- Holds a small servo motor in a robot's forearm and lets its toothed belt be tensioned. Each arm has two, on opposite sides: 400 a year.
- Datum: the motor's axis. "Forward" is along the belt.
- Motor: 60 mm square flange, 50 mm pilot, four M5 screws on a 70 mm circle, entered from the motor's side.
- Forearm: four M4 threads, 9 and 24 mm forward, 39 mm to either side.
- The belt needs about 2 mm of adjustment each way. At the peak it pulls with 100 N.
- The plate lies in a recess. Half its width is about 33 mm at 33 mm behind the axis, 47 mm at 2 mm forward, and 50 mm further on.
- Closed, dry space.

One design should serve both sides, so I make the plate symmetrical about the belt's line. It is 5 mm of 6061-T6: one diameter of thread for the M5 screws, and light, since it rides far out on the arm.

The M4 holes become slots with 4 mm between their end centres, which gives the 2 mm each way. All four run along the belt and guide the motor that way; the plate's flat seat on the recess floor keeps the motor's axis square while it slides. The screws clamp through washers that bridge the slots, and friction holds the belt's 100 N.

The plate is 90 mm wide at the slots and narrows to 54 mm behind the motor, to follow the recess even when it is slid fully back.

The laser cuts outline and slots together. The 50 mm pilot bore and the four threads are made on the mill, as the pilot alone centres the motor.

CAD program (build123d, mm):

```python
"""Wrist motor plate."""

import math
from functools import cache
from types import SimpleNamespace as Sizes
from build123d import *

WAYS = {"+X": (1, 0, 0), "-X": (-1, 0, 0), "+Y": (0, 1, 0), "-Y": (0, -1, 0), "+Z": (0, 0, 1), "-Z": (0, 0, -1)}
PITCH = {3: 0.5, 4: 0.7, 5: 0.8, 6: 1, 8: 1.25, 10: 1.5, 16: 2, 20: 2.5}  # ISO 261, coarse
CLEAR = {3: 3.4, 4: 4.5, 5: 5.5, 6: 6.6, 8: 9, 10: 11, 16: 18, 20: 22}  # ISO 273, medium
DRILL_POINT = 140


def facing(way, at=(0, 0, 0)):
    """The plane through a point that looks that way."""
    return Plane(at, (0, 1, 0) if way[1] == "X" else (1, 0, 0), WAYS[way])


def polar(radius, angle):
    return radius * math.cos(math.radians(angle)), radius * math.sin(math.radians(angle))


def ring(d, count, start=0):
    """The points of a bolt circle."""
    return [polar(d / 2, start + 360 * k / count) for k in range(count)]


def tapped(face, points, d, depth, through=False, pitch=None, sink=None, beyond=None, point=DRILL_POINT):
    """Tapped holes; beyond is how far a blind one is drilled past its thread."""
    pitch = pitch or PITCH[d]
    return Sizes(face=face, points=points, d=d, depth=depth, through=through, sink=sink, reamed=False, pitch=pitch, beyond=beyond or 3 * pitch, point=point)


def seat(face, *steps, lead=0.5):
    """A stepped bore, (diameter, depth) from the mouth inward, with a lead-in chamfer."""
    return Sizes(face=face, steps=steps, lead=lead)


SERVO_60 = Sizes(name="AC servo motor 60 frame, 200 W, 0.64 N m, 6000 rpm at most, 380 V 1.1 A, with thermal protector, 24 V brake and 17-bit absolute encoder", flange=60, flange_t=7, pcd=70, screw=5,
                 pilot=50, pilot_h=3, collar=4, shaft=14, shaft_l=30, key=(5, 5, 16, 3, 2.3), body=59, length=88, cap=44, cap_l=27, octagon=False, knob=None, plug=14, plug_h=10, power_at=None, aims=(90, -90), end_screw=5, grams=1350)
MOTOR_PLATE = Sizes(t=5, outline=[(-33, -27, 4), (2, -45, 4), (33, -45, 4), (33, 45, 4), (2, 45, 4), (-33, 27, 4)], screws=[(x, y) for x in (9, 24) for y in (39, -39)], slot=4)


def outline(points, at=Plane.XY):
    """A polygon as a face; a point's third number is the radius of its corner."""
    ends, edges = [], []
    for before, here, after in zip(points[-1:] + points[:-1], points, points[1:] + points[:1]):
        corner = Vector(*here[:2])
        back, on = [(Vector(*p[:2]) - corner).normalized() for p in (before, after)]
        radius, half = here[2] if len(here) > 2 else 0, math.radians(back.get_angle(on)) / 2
        run = radius / math.tan(half)
        ends.append((corner + back * run, corner + (back + on).normalized() * (radius / math.sin(half) - radius) if radius else None, corner + on * run))
    for (start, middle, end), following in zip(ends, ends[1:] + ends[:1]):
        if middle is not None:
            edges.append(Edge.make_three_point_arc(start, middle, end))
        if (following[0] - end).length > 1e-6:
            edges.append(Edge.make_line(end, following[0]))
    face = Face(Wire(edges))
    return at.location * (face if face.normal_at().Z > 0 else -face)


@cache
def tangent(angle):
    return math.tan(math.radians(angle))


def places(holes, lift=0):
    """Where the holes of a pattern open, lifted along their axis."""
    return [holes.face.location * Pos(x, y, lift) for x, y in holes.points]


def drilled_depth(holes):
    """How far a blind hole's drill goes at its full diameter."""
    return holes.depth + (holes.beyond if holes.pitch else 0.6 * holes.reamed)


def pilot_drill(holes):
    return round(holes.d - (holes.pitch or (0.2 if holes.d <= 13 else 0.5) * holes.reamed), 1)


def hole_shape(holes):
    r, mouth = holes.d / 2, 1 if holes.sink else 0
    points = [(0, mouth)] + ([(holes.sink[0] / 2, mouth), (holes.sink[0] / 2, -holes.sink[1]), (r, -holes.sink[1])] if holes.sink else [(r, 0)])
    if holes.through:
        points += [(r, -holes.depth - 0.2), (0, -holes.depth - 0.2)]
    else:
        small, deep = pilot_drill(holes) / 2 if holes.pitch or holes.d > 13 else r, drilled_depth(holes)
        points += [(r, -holes.depth), (small, -holes.depth)] * (small < r) + [(small, -deep), (0, -deep - small / tangent(holes.point / 2))]
    return Solid.revolve(outline(points, Plane.XZ), 360, Axis.Z)


def drill(*patterns):
    add([place * shape for holes, shape in zip(patterns, map(hole_shape, patterns)) for place in places(holes)], mode=Mode.SUBTRACT)


def seat_shape(s):
    first = s.steps[0][0] / 2
    points, top = [(0, 1), (first + s.lead, 1)] + [(first + s.lead, 0)] * bool(s.lead), s.lead
    for d, depth in s.steps:
        points += [(d / 2, -top)] * bool(top) + [(d / 2, -depth)] * (depth > top)
        top = depth
    return s.face.location * Solid.revolve(outline(points + [(0, -top)], Plane.XZ), 360, Axis.Z)


def bore(*seats):
    add([seat_shape(s) for s in seats], mode=Mode.SUBTRACT)


MOTOR_PLATE_SEAT = seat(facing("-Z"), (SERVO_60.pilot, MOTOR_PLATE.t))
MOTOR_PLATE_HOLES = tapped(facing("-Z"), ring(SERVO_60.pcd, 4, 45), 5, MOTOR_PLATE.t, through=True)

with BuildPart() as mount:
    with BuildSketch():
        add(outline(MOTOR_PLATE.outline))
        with Locations(*MOTOR_PLATE.screws):  # slots, to tension the belt
            SlotCenterToCenter(MOTOR_PLATE.slot, CLEAR[4], mode=Mode.SUBTRACT)
    extrude(amount=MOTOR_PLATE.t)
    bore(MOTOR_PLATE_SEAT)
    drill(MOTOR_PLATE_HOLES)

result = mount.part
```
